Three stopcocks on a bench manifold for vacuum filtration must empty into one drain, and this part links and carries them. Measured from its middle, the stopcocks stand on top at 0 and ±140 mm, each with a round stainless neck 19 mm outside and 15 mm inside that is cut to sit on a 32 mm cylinder; at ±174 mm it meets a stainless end boss 31.94 mm across, with a pilot 27.7 mm across and 1 mm long. The joints must be airtight at 85 kPa below atmosphere and hold when the 3.8 kg manifold is lifted by its ends, the inside is rinsed with water, detergent and ethanol and steamed at 121 °C, and we need 1,500 a year.

A sealed passage with three entries in line and two open ends is a tube, so I saw it from 32 × 2 mm stock, 348 mm long. A 32 mm square block with a 28 mm bore would have 408 mm² of metal in its section against the tube's 188 mm², and would need deep boring.

316 stainless stands the filtrate, ethanol and steam, and it welds, which makes the joints airtight without seals.

Vacuum loads the plain wall with only 0.085 × 16 / 2 = 0.7 MPa, so strength does not set its thickness. The weld does: 2 mm equals the wall of the stopcock necks, (19 − 15) / 2, so both edges melt alike.

Three 15 mm holes are milled through the top wall only. They match the bores of the necks, so no ledge is left where filtrate enters. The tube is polished and passivated after welding, when the seams can be treated too.

CAD program (build123d, mm):

```python
"""Header."""

from build123d import *

LENGTH, PITCH = 400, 140
STATIONS = (-PITCH, 0, PITCH)
HEADER_D = 32
HEADER_WALL = 2
BOSS_L = 26
TUBE_L = LENGTH - 2 * BOSS_L
BODY_FACE = 19
BRANCH_D = BODY_FACE - 2 * HEADER_WALL

with BuildPart() as header:
    with BuildSketch(Plane.YZ):
        Circle(HEADER_D / 2)
        Circle(HEADER_D / 2 - HEADER_WALL, mode=Mode.SUBTRACT)
    extrude(amount=TUBE_L / 2, both=True)
    with BuildSketch():
        with Locations([(x, 0) for x in STATIONS]):
            Circle(BRANCH_D / 2)
    extrude(amount=HEADER_D, mode=Mode.SUBTRACT)

result = header.part
```
